The shaft joins a motor's rotor to the cam of a strain wave gear. Datum: shaft axis z.

- Speed 3,000 rpm, peak torque 0.7 N m; low inertia helps, since a limb drives it backwards.
- Cam: 6 mm bore, z 4.3 to 20, with a 2 × 2 × 8 key centred at z 15.7. An M3 end screw and washer hold it from the low end.
- Ball bearings, 8 mm bore, at z 24 to 29 and 41.3 to 46.3, pushed toward each other by a spring.
- Rotor ring: 26 mm bore, z 31.8 to 43.8, bonded on from the high end.
- Encoder magnet: 6 × 2.5 mm, flush with the shaft's end at z 46.1. Its field must not be short-circuited.
- 80 a year.

A magnet buried in ordinary steel would lose much of its field into the shaft. Stainless 303 is practically non-magnetic and turns well, so the shaft itself takes little of the field from a magnet in a bonded pocket. But with the shaft's end at the brief's z 46.1, the pocket would lie wholly inside the rear bearing, whose steel inner ring would be only 1 mm from the magnet and short-circuit much of its field. So the shaft runs on by 5 mm, to z 51.1, and the pocket lies at z 48.6 to 51.1, which puts the magnet 2.3 mm past the bearing. Beyond its seat the shaft is 7.8 mm thick, so the bearing slips on freely as far as the seat. The end's new height departs from the brief, and the lead engineer is asked to agree to it. The encoder board's designer is asked to raise the board by 5 mm, which keeps its gap to the magnet, and the pod cover's designer to raise the cover over it as far.

The cam's end is the thinnest. The largest circle clear of the 1.2 mm keyway is 4.8 mm, and 0.7 N m gives 16 × 700 / (π × 4.8³) = 32 MPa there, which is low for this steel. The shaft ends at z 4.5, 0.2 mm inside the cam's face, so the washer clamps the cam against the step at z 20.

Shoulders of 10 mm locate the bearings from between them. The rotor sits on a 25.95 mm drum against a 28 mm collar. The drum stops at z 40.3, clear of the rear bearing, and the rotor ring overhangs it. Six 5.5 mm holes take metal out of the drum.

The model, in CadQuery:

```python
"""Rotor shaft."""

import math
import cadquery as cq

RING_WIDE = 6
RING_Z = 4
CAM_BORE = 6
CAM_HUB_LONG = 10
CAM_KEY_WIDE = 2
CAM_KEY_LONG = 8
CAM_KEY_Z = 15.7
SHAFT_KEYWAY = 1.2
CAM_TOP = RING_Z + RING_WIDE + CAM_HUB_LONG
ROTOR_BORE = 26
ROTOR_OVERHANG = 2
STACK_Z = 33.8
BALL_BORE = 8
BALL_WIDE = 5
FRONT_BEARING_Z = 24
REAR_BEARING_Z = 41.3
SHAFT_END_Z, SHAFT_TOP, SHAFT_SHOULDER_D, SHAFT_M3_DEEP = 4.5, 51.1, 10, 6  # the top holds the magnet clear of the rear bearing's steel
DRUM_TOP, DRUM_COLLAR_D, DRUM_HOLES, DRUM_HOLE_D, DRUM_HOLE_R = 40.3, 28, 6, 5.5, 9
MAGNET_D, MAGNET_T = 6, 2.5
BOND = 0.05


def polar(radius, degrees):
    return radius * math.cos(math.radians(degrees)), radius * math.sin(math.radians(degrees))


def bolt_circle(diameter, count, first=0):
    return [polar(diameter / 2, first + 360 * k / count) for k in range(count)]


def chamfered(points):
    """A closed outline of (diameter, z) or (diameter, z, chamfer) as plain (radius, z) points."""
    spots, out = [cq.Vector(p[0] / 2, p[1]) for p in points], []
    for k, point in enumerate(points):
        here, sides = spots[k], (spots[k - 1], spots[(k + 1) % len(spots)])
        out += [here + (other - here).normalized() * point[2] for other in sides] if len(point) > 2 else [here]
    return [(v.x, v.y) for v in out]


def section(points):
    """The half section of a turned piece."""
    return cq.Workplane("XZ").polyline(chamfered(points)).close()


ROTOR_Z, FRONT_BEARING_TOP = STACK_Z - ROTOR_OVERHANG, FRONT_BEARING_Z + BALL_WIDE
REAR_BEARING_TOP = REAR_BEARING_Z + BALL_WIDE
DRUM_BORES = bolt_circle(2 * DRUM_HOLE_R, DRUM_HOLES)
JOURNAL_D = BALL_BORE + 0.005  # k5
TAP_DRILL = {2: 1.6, 2.5: 2.05, 3: 2.5}
DRILL_PAST = 1.5  # a blind hole goes this much deeper than its thread
ROTOR_SHAFT = [(0, SHAFT_END_Z), (CAM_BORE - 0.01, SHAFT_END_Z, 0.3), (CAM_BORE - 0.01, CAM_TOP), (BALL_BORE - 0.2, CAM_TOP),
               (BALL_BORE - 0.2, FRONT_BEARING_Z - 1.5), (JOURNAL_D, FRONT_BEARING_Z - 1), (JOURNAL_D, FRONT_BEARING_TOP),
               (SHAFT_SHOULDER_D, FRONT_BEARING_TOP), (SHAFT_SHOULDER_D, ROTOR_Z - 1), (DRUM_COLLAR_D, ROTOR_Z - 1), (DRUM_COLLAR_D, ROTOR_Z),
               (ROTOR_BORE - BOND, ROTOR_Z), (ROTOR_BORE - BOND, DRUM_TOP, 0.5),
               (SHAFT_SHOULDER_D, DRUM_TOP), (SHAFT_SHOULDER_D, REAR_BEARING_Z), (JOURNAL_D, REAR_BEARING_Z), (JOURNAL_D, REAR_BEARING_TOP),
               (BALL_BORE - 0.2, REAR_BEARING_TOP + 0.5), (BALL_BORE - 0.2, SHAFT_TOP, 0.3),
               (MAGNET_D + BOND, SHAFT_TOP), (MAGNET_D + BOND, SHAFT_TOP - MAGNET_T), (0, SHAFT_TOP - MAGNET_T)]


def make_tapped_hole(size, deep):
    """A blind tapped hole that goes down from z = 0."""
    core = TAP_DRILL[size]
    outline = [(0, 0), (size, 0), (size, -deep), (core, -deep), (core, -deep - DRILL_PAST), (0, -deep - DRILL_PAST - 0.18 * core)]
    return section(outline).revolve(360, (0, 0, 0), (0, 1, 0))


CAM_KEY = cq.Plane(origin=(0, CAM_BORE / 2 - SHAFT_KEYWAY, CAM_KEY_Z), xDir=(0, 0, 1), normal=(0, 1, 0))

drum_holes = cq.Workplane("XY").pushPoints(DRUM_BORES).circle(DRUM_HOLE_D / 2).extrude(SHAFT_TOP)
end_hole = make_tapped_hole(3, SHAFT_M3_DEEP).rotate((0, 0, 0), (1, 0, 0), 180).translate((0, 0, SHAFT_END_Z))
keyway = cq.Workplane(CAM_KEY).slot2D(CAM_KEY_LONG, CAM_KEY_WIDE).extrude(SHAFT_KEYWAY)  # keyway, N9

shaft = (
    section(ROTOR_SHAFT)
    .revolve(360, (0, 0, 0), (0, 1, 0))
    .cut(drum_holes)
    .cut(end_hole)
    .cut(keyway)
)

result = shaft
```
